The two shoulder straps of a racing harness need a fixed anchor behind the seat.

- It spans two upright 25 mm square steel tubes whose inner faces are 330 mm apart, and is welded to them.
- Each strap ends in a steel plate for one M8 bolt, 70 mm either side of the middle. The plates lie on the rear face.
- The bolts run fore and aft, and must take full tightening without denting the bar.
- Steel spacers, 13 mm outside and 23 mm long, are in stock for this.
- Load: a 150 kg rider thrown forward at 1 g, shared as 750 N on each strap
- Used in a laboratory; 60 a year

Two straps 140 mm apart put 750 N × 95 mm = 71 N·m into the bar. A 25 × 25 × 2 mm mild steel tube carries this: at the bolt holes, where the section is weakest, the stress is about 100 MPa. The tube matches the uprights, and is sawn square to 330 mm to fit between them.

A bolt through a thin tube would squeeze its walls together. Each bolt therefore has a 9 mm hole in one wall and a 13.5 mm hole in the opposite one. The 13 mm spacer goes in through the larger hole and stands on the inside of the other wall. At 23 mm long it ends flush with the outer face, so the bolt clamps steel on steel.

The small holes face the rear, where the strap plates need a full wall to lie on.

The model, in CadQuery:

```python
"""Harness bar. x runs along it from one end, and -z is the rear."""

import cadquery as cq

TOWER_HALF = 165
SPACER_D = 13
SHOULDER_T = 70
RUNG = 25
WALL = 2
CORNER_R = 3
LENGTH = 2 * TOWER_HALF
CLEAR = {8: 9}

bore = (
    cq.Workplane("XY")
    .box(LENGTH, RUNG - 2 * WALL, RUNG - 2 * WALL, centered=(False, True, True))
    .edges("|X")
    .fillet(CORNER_R - WALL)
)
tube = (
    cq.Workplane("XY")
    .box(LENGTH, RUNG, RUNG, centered=(False, True, True))
    .edges("|X")
    .fillet(CORNER_R)
    .cut(bore)
)

# For an M8 screw: a spacer goes in through one wall and stands on the other, so that the tube isn't crushed.
screws = [(TOWER_HALF + side * SHOULDER_T, 0) for side in (-1, 1)]
screw_holes = cq.Workplane("XY").pushPoints(screws).circle(CLEAR[8] / 2).extrude(-RUNG)
spacer_holes = cq.Workplane("XY").pushPoints(screws).circle((SPACER_D + 0.5) / 2).extrude(RUNG)

result = tube.cut(screw_holes).cut(spacer_holes)
```
